The lid screws of a robot's wrist joint should not be seen or collect dirt, yet a fitter must reach them without special tools. A cover ring does this, and gives the joint its colour and a soft edge. Datum: joint axis, z = 0 at the housing's end face.

- Housing: Ø80 outside.
- Lid: its rim is flush at z = 0 and 2.5 mm thick. Its raised middle is Ø63.6 and 3.5 mm high; the ring should finish level with it.
- Four countersunk screws lie flush at 34.8 mm radius, at 45°, 135° and so on.
- The rim has four 3 mm through holes at 34.4 mm radius, at 0°, 90°, 180° and 270°, with 6 mm free behind them. They lead into a housing sealed to IP54, so they must be closed.
- Pulled off and pushed on by hand, many times.
- People bump against it.
- 3,000 a year.

A ring that snaps in, seals four holes and comes off by hand wants an elastic material, so I mould it in TPU, coloured through.

It fills the step between lid and housing: Ø64 inside, Ø80 outside and 3.5 mm high at the inner edge. The top falls slightly outward and ends in a 1.8 mm round, which is the edge people meet.

Four pegs hold it. Each is 3.2 mm thick in a 3 mm hole, so it is squeezed all along the rim and plugs the hole. Behind the rim a 3.6 mm bead catches. The bead has a ramp on both sides: the long one to the tip guides it in, and the short one, 0.4 mm long, lets it pull out again without tearing. The pegs end 4.7 mm below the face, within the free depth. The bead stands only 0.2 mm proud of the peg, so the soft pegs can be pulled straight out of the mould with no slides.

The model, in OpenSCAD:

```openscad
// Small trim ring.

$fn = 96;

EDGE = 0.3;

// J4 to J6.
radius = 40;
trim_width = 8;
lugs = 4;
lug_angle = 45;
peg_r = 34.4;

TRIM_HEIGHT = 3.5;
CAP_RIM = 2.5;
PEG_HOLE = 3;
PEG_D = 3.2;
BARB_D = 3.6;
BARB_RAMP = 0.4;
BARB_LENGTH = 2.2;

inner = radius - trim_width;
catch = -CAP_RIM;
tip = -CAP_RIM - BARB_LENGTH;
eps = 0.01;

// Outward normal of an edge of a counterclockwise outline.
function normal(a, b) = [b[1] - a[1], a[0] - b[0]] / norm(b - a);

// The arc of radius r that rounds corner p between its neighbours a and b.
function rounded(a, p, b, r, steps = 24) =
    let (
        n1 = normal(a, p),
        n2 = normal(p, b),
        centre = p - r * (n1 + n2) / (1 + n1 * n2),
        first = atan2(n1[1], n1[0]),
        last = atan2(n2[1], n2[0])
    )
    [for (k = [0 : steps])
        let (angle = first + (last - first) * k / steps)
        centre + r * [cos(angle), sin(angle)]];

module peg() {
    rotate_extrude()
        polygon([
            [0, eps],
            [0, tip],
            [PEG_HOLE / 2 - EDGE, tip],
            [BARB_D / 2, catch - BARB_RAMP - EDGE],
            [BARB_D / 2, catch - BARB_RAMP],
            [PEG_D / 2, catch],
            [PEG_D / 2, eps]
        ]);
}

module ring() {
    bottom_in = [inner, 0];
    bottom_out = [radius, 0];
    top_out = [radius - 0.1, TRIM_HEIGHT - 0.7];
    top_in = [inner + 0.1, TRIM_HEIGHT];

    rotate_extrude($fn = 360)
        polygon(concat(
            [bottom_in, bottom_out],
            rounded(bottom_out, top_out, top_in, 1.8),
            rounded(top_out, top_in, bottom_in, 0.3)
        ));
}

union() {
    ring();
    for (k = [0 : lugs - 1])
        rotate([0, 0, lug_angle + 180 / lugs + 360 * k / lugs])
            translate([peg_r, 0, 0])
                peg();
}
```
